- Job: carry a shaft's load into two rows of barrel rollers, and locate the shaft endwise both ways.
- Shaft: 90 mm m6, shoulder at least 104 mm across, fillet 2.5 mm. Width over the faces 64 mm, +0/-0.2.
- Rollers: 16 a row, 25 mm in diameter, 26 mm long, profile radius 83.5 mm. From the bearing's centre, their centres lie 73.98 mm out on lines 12.5 degrees either side of the mid-plane. Each roller's axis is square to its line. Leave 0.02 mm under each roller.
- The rollers are guided by their cages.
- Cages: a rim of 117 mm bore passes round the ring between 29.5 and 31.5 mm from the mid-plane and must not touch.
- Load: 60 kN radial with 5 kN thrust; 13.2 kN on the worst roller.
- Wanted: 60 HRC on rolling surfaces; service up to 120 °C.
- Quantity: 20,000 a year.

Since the cages guide the rollers, the ring needs no ribs, and the raceways can run almost to the faces. Each is an arc of 86.5 mm radius, a little flatter than the roller's 83.5, so that load fades towards the roller's ends. The two arcs lean opposite ways and so take thrust in both directions. They meet at a 2 mm land, which avoids a knife edge.

The ring is 100CrMnSi6-4, forged, turned, hardened in oil, tempered at about 170 °C and ground. The crest lies on the forging's parting line, so the raceways give their own draft. 

Near the faces the ring is 116 mm across, which leaves about 0.5 mm to the cage rim all round. Bore corners of 4 mm clear the shaft's fillet, and the flat face from 98 to 113 mm seats on the shoulder.

The steel follows from the ring's thickness, up to 18.7 mm. In plain 100Cr6 it should reach only about 59 HRC in oil, one short of the target. 100CrMnSi6-4 hardens deeper and, at this temper, keeps at least 60 HRC.

The part in CadQuery (millimetres):

```python
"""Inner ring, in 100CrMnSi6-4 hardened to at least 60 HRC."""

from math import cos, radians, sin, sqrt
import cadquery as cq

BORE = 90
WIDTH = 64
CORNER_R = 4  # clears the shaft's 2.5 fillet
WIDTH_BAND = 0.04
SPHERE_R = 86.5  # also the profile radius of the inner raceways
CONTACT = 12.5  # degrees
CLEARANCE = 0.08  # radial, group CN
ROLLER_D = 25
EDGE = 1.5  # chamfer where a raceway meets a face
CREST_W = 2  # land between the inner raceways
FACE = (WIDTH - WIDTH_BAND / 2) / 2
LIP = FACE - EDGE  # where the raceways end
SIN, COS = sin(radians(CONTACT)), cos(radians(CONTACT))
ROLLER_AT = SPHERE_R - ROLLER_D / 2 - CLEARANCE / 4  # from the centre, along the contact line
RACE_AT = 2 * ROLLER_AT  # centre of an inner raceway's arc, on the same line


def race_r(z):
    return RACE_AT * COS - sqrt(SPHERE_R**2 - (abs(z) - RACE_AT * SIN) ** 2)


land = CREST_W / 2
mid = (land + LIP) / 2
ring = (
    cq.Workplane("XZ")
    .moveTo(race_r(land), -land)
    .lineTo(race_r(land), land)
    .threePointArc((race_r(mid), mid), (race_r(LIP), LIP))
    .lineTo(race_r(LIP) - EDGE, FACE)
    .lineTo(BORE / 2 + CORNER_R, FACE)
    .tangentArcPoint((BORE / 2, FACE - CORNER_R), relative=False)
    .lineTo(BORE / 2, CORNER_R - FACE)
    .tangentArcPoint((BORE / 2 + CORNER_R, -FACE), relative=False)
    .lineTo(race_r(LIP) - EDGE, -FACE)
    .lineTo(race_r(LIP), -LIP)
    .threePointArc((race_r(mid), -mid), (race_r(land), -land))
    .close()
    .revolve(360, (0, 0, 0), (0, 1, 0))
)

result = ring
```
